The power switch of a battery toy sits in an open-topped pocket, with its knob poking down through the belly. When a child pushes the knob up, the switch must stay put; that is this part's only job. Reckon with 5 N.

Positions in mm, x left and y rearward from the wheel axle's middle, z from the floor. The switch body is centred at (−21.1, 39), 6.7 wide in x and 12.7 long in y, with its top at z 14. Three solder pins stand up from it in a row along y, 4.7 apart, with wires on them. One screw boss for a 2.3 thread is available at (−20.6, 48.8), top also at z 14. The battery box has a straight upright wall along y, its face at x −17.5, that rises past z 16. We need 200,000 a year.

Switch and boss end at the same height, so a flat plate across both will hold the switch down. It measures 6.65 × 19.75 × 1.4 mm and is moulded in acetal.

A plate on one screw can turn. Here its long straight edge lies 0.3 mm from the battery box's wall, which stops the front end after about 1° if it swings toward the wall. Tightening the screw swings it the other way: there the short end behind the screw meets the wall only after about 9°, and the slot would lean on the solder pins well before that. So the front end must be held against the wall while the screw is driven. Once tight, the screw keeps it there, as an upward push on the knob doesn't turn the plate, and a second screw isn't needed.

A slot of 2 × 11.4 mm lets the three pins and their wires through while the plate still bears on the body on both sides of the row.

The weakest section is at the 2.5 mm screw hole, where 4.15 mm of width remains. A push of 5 N at the middle of the switch, 9.8 mm away, bends it at 49 / 1.36 = 36 MPa; acetal yields at about 65 MPa. The corners are rounded by 0.8 mm. All the shape lies in one mould half.

The part in OpenSCAD (millimetres):

```openscad
// Switch clamp. Keeps the switch in its pocket against a finger; its straight edge lies along the bay, so that one screw will do.

$fn = 96;

CLEAR_D = 2.5;
BAY_X = 16.2;
BAY_WALL = 1.3;
SWITCH = [-21.1, 39];
SWITCH_Z = 7.6;
SWITCH_BODY = [6.7, 12.7, 6.4];
SWITCH_PITCH = 4.7;
CLAMP_SCREW = [-20.6, 48.8];
CLAMP_Z = SWITCH_Z + SWITCH_BODY[2];
CLAMP_T = 1.4;

inner = -BAY_X - BAY_WALL - 0.3;
outer = SWITCH[0] - SWITCH_BODY[0] / 2;
front = SWITCH[1] - SWITCH_BODY[1] / 2 - 0.8;
rear = CLAMP_SCREW[1] + 2.8;

module rounded_square(size, r, center = false) {
    offset(r = r) offset(delta = -r) square(size, center = center);
}

module plan() {
    difference() {
        translate([outer, front])
            rounded_square([inner - outer, rear - front], 0.8);
        translate(SWITCH)
            rounded_square([2, 2 * SWITCH_PITCH + 2], 0.5, center = true);
        translate(CLAMP_SCREW)
            circle(d = CLEAR_D);
    }
}

translate([0, 0, CLAMP_Z])
    linear_extrude(height = CLAMP_T)
        plan();
```
